For launch, a folded solar wing is braced against the satellite's side wall by two adjustable struts. You design the strut. Zero is the wall's outer face.

- **Wall:** a 90° conical cup, 4 mm at its mouth, with a 1.5 mm hole at its bottom. A blanket 1 mm thick covers the wall, with a 5.5 mm hole over the cup.
- **Wing:** from 54 to 64 mm, with an M10 × 1 thread from 54.5 to 63.5 and clear holes of 10.5 mm in the skins on either side. The strut goes in from outside and may not stand proud at 64, between solar cells 13 mm apart.

It is tightened to 500 N against a 7075 aluminium strap, and must keep that load hot and cold. At 20 g the push can reach 940 N, with 220 N sideways at the wall.

After months under load it must leave the cup freely, in vacuum. Twenty a year.

The strap sets the material. If strut and strap grow alike, the 500 N neither fades in the cold nor climbs in the heat, so the strut is 7075-T6 too.

It is one turned piece. A 45° cone, from 4 mm down to 2, sits in the cup. A 4 mm neck passes the blanket's hole and widens to an 8 mm shank, thin enough to go through the M10 × 1 thread. The thread fills the last 10 mm and ends flush with the wing. Two 1.5 mm holes in the end take a pin spanner, so no head is needed between the cells.

Sideways, 220 N on a 54 mm lever bends the shank's root with 220 × 54 / 50 = 238 MPa, about half of yield. The neck carries 940 / 12.6 = 75 MPa in compression. The same 220 N bends it, 3 mm from the wall, with 220 × 3 / 6.3 = 105 MPa. Together that is 180 MPa, still under half of yield.

Bare aluminium pressed on aluminium can weld in vacuum, so the cone is hard anodised and gets a dry film. The thread is masked, and is set with thread-locker as the strut goes in, so that the launch can't shake it loose.

The model, in build123d:

```python
"""Snubber."""

from functools import cache
from build123d import *

ON = (Align.CENTER, Align.CENTER, Align.MIN)
BUS_W = 700
WALL_BLANKET_T = 1
CORE_T = 9
FACE_T = 0.5
PANEL_T = CORE_T + 2 * FACE_T
WING_X = 404
SNUBBER_THREAD = 10
SNUBBER_D = 8
SNUBBER_TIP = 2
CUP_D = 4


def ring(count, circle, z=0, start=0):
    return [Rot(Z=start + 360 * k / count) * Pos(circle / 2, 0, z) for k in range(count)]


def bore(places, d, top, bottom):
    if places:
        with Locations(*[p * Pos(0, 0, bottom) for p in places]):
            Cylinder(d / 2, top - bottom, align=ON, mode=Mode.SUBTRACT)


def half_section(*corners):
    """The outline of a turned piece, from corners (diameter, z) or (diameter, z, chamfer)."""
    spots, outline = [Vector(c[0] / 2, c[1]) for c in corners], []
    for k, (corner, spot) in enumerate(zip(corners, spots)):
        beside = (spots[k - 1], spots[(k + 1) % len(spots)])
        outline += [spot + (b - spot).normalized() * corner[2] for b in beside] if len(corner) > 2 else [spot]
    return Plane.XZ * Face(Wire.make_polygon(outline))


SNUBBER_TOP = WING_X + PANEL_T - BUS_W / 2


@cache
def make_snubber():
    """Once the wing is pinned, a pin spanner screws its cone into the side wall's cup with 500 N. The pair then holds the wing to 20 g. Of the strap's alloy, it keeps that preload warm or cold."""
    tip, nose, root = (SNUBBER_TIP - CUP_D) / 2, 3 * WALL_BLANKET_T, SNUBBER_TOP - PANEL_T
    with BuildPart() as snubber:
        revolve(half_section((0, tip), (SNUBBER_TIP, tip), (CUP_D, 0), (CUP_D, nose), (SNUBBER_D, nose + (SNUBBER_D - CUP_D) / 2), (SNUBBER_D, root), (SNUBBER_THREAD, root, 0.6), (SNUBBER_THREAD, SNUBBER_TOP, 0.6), (0, SNUBBER_TOP)), Axis.Z)
        bore(ring(2, 5, SNUBBER_TOP), 1.5, 0, -2.5)
    return snubber.part


result = make_snubber()
```
